Twelve of these a year cover the angle sensor on the hip and knee joints of an indoor exoskeleton, keeping fingers off the turning shaft end and knocks off the electronics. Measured from the joint axis and the flat cheek it stands on, the parts inside reach a radius of 33.5 mm at the foot and a height of 15 mm at the board's plugs. The cheek has two M3 threads on a 30 mm radius at 0° and 180°. Two 2.5 mm leads come in along the cheek's face at 90°, and a 6 mm lead leaves at 270° through an M12 cable gland, whose nut is 18 mm across flats.

The gland sets the height. Its nut is about 21 mm across the corners and has to clear the plugs at 15 mm, so I put its centre at 33 mm, which leaves some 7 mm between the two. The lead itself has 18 mm of height to bend in, from the plugs up to the gland's centre. A 50 mm tall cap closes over that.

Inside it needs 67 mm; with a 2 mm wall, 72 mm outside gives 68. The top edge is rounded by 8 mm, since legs and hands brush past.

A gland can't seal on a curved wall, so the cap has a local flat, 2 mm thick, with a 25 mm seat inside for the nut. Two 10 mm pillars take the screws. Their heads sit deep in 6.5 mm wells, 8 mm above the cheek, so short M3 × 16 screws do. A notch 12 wide and 9 mm high lets in the two thin leads.

The gland's hole and inner seat lie across the cap and would need a slide in a mould. Printed in PA12 they cost nothing extra.

The model, in build123d:

```python
"""Sensor cap."""

import math
from build123d import *

CLEAR = {3: 3.4, 4: 4.5, 5: 5.5, 6: 6.6, 8: 9, 12: 13}  # clearance holes
CAP_D, CAP_L, CAP_WALL, CAP_EDGE, CAP_GLAND_Z = 72, 50, 2, 8, 33
GLAND_PAD = (25, 2, 12.3)  # flat for the gland's nut: across, thick, hole
CAP_SCREW_R, CAP_ANGLES, CAP_BOSS, CAP_FOOT, CAP_NOTCH = 30, (0, 180), 10, 8, (12, 9)
UP, DOWN = (Align.CENTER, Align.CENTER, Align.MIN), (Align.CENTER, Align.CENTER, Align.MAX)


def polar(radius, angle):
    return radius * math.cos(math.radians(angle)), radius * math.sin(math.radians(angle))


def facing(point, way, along=None):
    """A place at point whose z points that way."""
    return Location(Plane(origin=point, x_dir=along, z_dir=way))


CAP_GLAND = facing((0, -CAP_D / 2, CAP_GLAND_Z), (0, -1, 0))

with BuildPart() as cap:
    Cylinder(CAP_D / 2, CAP_L, align=UP)
    fillet(cap.edges().group_by(Axis.Z)[-1], CAP_EDGE)
    offset(amount=-CAP_WALL, openings=cap.faces().sort_by(Axis.Z)[0])
    with Locations(*(polar(CAP_SCREW_R, a) for a in CAP_ANGLES)):
        Cylinder(CAP_BOSS / 2, CAP_L - 4, align=UP)
        Hole(CLEAR[3] / 2)
        with Locations((0, 0, CAP_FOOT)):
            Cylinder(6.5 / 2, CAP_L, align=UP, mode=Mode.SUBTRACT)  # wells for the screws
    with Locations(CAP_GLAND):
        Cylinder(GLAND_PAD[0] / 2 + 2, CAP_WALL + 3, align=DOWN)
        Hole(GLAND_PAD[2] / 2, 10)
        with Locations((0, 0, -GLAND_PAD[1])):
            Cylinder(GLAND_PAD[0] / 2, 10, align=DOWN, mode=Mode.SUBTRACT)
    with Locations((0, CAP_D / 2, 0)):  # way in for the two thin leads
        Box(CAP_NOTCH[0], 4 * CAP_WALL, CAP_NOTCH[1], align=UP, mode=Mode.SUBTRACT)

result = cap.part
```
